In a pool robot, this shaft takes the torque of a sealed-in gear motor out to a belt pulley in the water. 10,000 a year. Distances are from the motor's face, in mm.

- Motor shaft: 8 across, ends at 22, with a flat 3 from its axis between 6 and 22. The joint must be locked from the side, at 9.
- Free room round it up to the bearing: 24 across.
- Ball bearing 12 x 24 x 6, from 14 to 20; it is pushed on from the outer end. Its inner ring is 15.8 outside.
- Lip seal 12 x 22 x 7, from 22 to 29.
- Plastic pulley from 33.5 to 60, with a bore of 11.9 and two flats 9 apart.
- Plain bearing for 8 mm, from 60.4 to 70.7.
- 3 N m, 5 at peak, both ways; belt pull 180 N. Pool water outside the seal.

The shaft stands in chlorinated water under a rubbing lip, so it is 316 stainless, turned from bar. Seal land and bearing seat are then ground.

A 19 mm head holds the motor's shaft in an 8 mm bore, 20 deep. It has an M5 thread at 9 mm, where the whole tip of the set screw lands on the flat. A 15.5 mm shoulder stops the bearing's inner ring.

The seal's land is 11.94 mm, just under the bearing's 12, so the bearing slides over it without scoring. A chamfer at its end leads the seal on.

Two flats 9 mm apart drive the pulley. At 5 N m the plastic sees about 18 MPa at their edges, and the steel there some 25 MPa in torsion. The flats run out in 8 mm radii, which begin at 28.8, beyond the sealing lip at 27. The edges of flats and radii could still cut the lip in assembly, so the seal goes on over a thin fitting sleeve that covers them.

An 8 mm journal ends the shaft at 70, so the belt's pull is carried on both sides of the pulley.

CAD program (CadQuery, mm):

```python
"""Output shaft, along z; the motor's face lies at z = 140. The seal's land and the bearing's seat are plunge-ground."""

import cadquery as cq

GEAR_MOTOR_SHAFT = (8, 22, 7, 16)
SHAFT_X, SHAFT_D = (144.5, 154, 200.2, 210), (19, 12, 8)  # head, body, journal
SHAFT_SHOULDER_D, SHAFT_LAND_D = 15.5, 11.94  # the bearing slides over the seal's land
SHAFT_FLAT, SHAFT_FLAT_X, SHAFT_BORE_L, SET_SCREW_X, SET_SCREW = 4.5, 173.4, 20, 149, (5, 6)
SHAFT_RAMP_R = 8  # the flats run out in this radius, beyond the place where the sealing lip runs
BEARING = (12, 24, 6)


def output_shaft_profile():
    """From the journal's end, as (radius, z); the chamfer at the body's end leads the seal on."""
    (head, body, journal, end), (a, b, c) = SHAFT_X, [d / 2 for d in SHAFT_D]
    land, shoulder, seat = SHAFT_LAND_D / 2, SHAFT_SHOULDER_D / 2, body + BEARING[2]
    return [(c - 0.5, end), (c, end - 0.5), (c, journal), (land - 0.7, journal), (land, journal - 2), (land, seat + 1), (b, seat + 0.5), (b, body),
            (shoulder, body), (shoulder, body - 0.5), (a, body - 0.5), (a, head)]


head, bore = SHAFT_X[0], GEAR_MOTOR_SHAFT[0] / 2
# reamed for the motor's shaft, with a chamfer at the mouth
bore_profile = [(bore + 0.5, head), (bore, head + 0.5), (bore, head + SHAFT_BORE_L), (0, head + SHAFT_BORE_L)]

# two flats drive the pulley
flats = (
    cq.Workplane("XZ")
    .moveTo(SHAFT_FLAT, SHAFT_X[2])
    .lineTo(SHAFT_FLAT, SHAFT_FLAT_X)
    .tangentArcPoint((SHAFT_RAMP_R, -SHAFT_RAMP_R))
    .lineTo(SHAFT_FLAT + SHAFT_RAMP_R, SHAFT_X[2])
    .close()
    .extrude(10, both=True)
    .mirror("YZ", union=True)
)

# M5 set screw
set_screw = cq.Workplane("YZ").center(0, SET_SCREW_X).circle(SET_SCREW[0] / 2).extrude(SHAFT_D[0])

result = (
    cq.Workplane("XZ")
    .polyline([(0, SHAFT_X[3]), *output_shaft_profile(), *bore_profile])
    .close()
    .revolve(360, (0, 0, 0), (0, 1, 0))
    .cut(flats)
    .cut(set_screw)
)
```
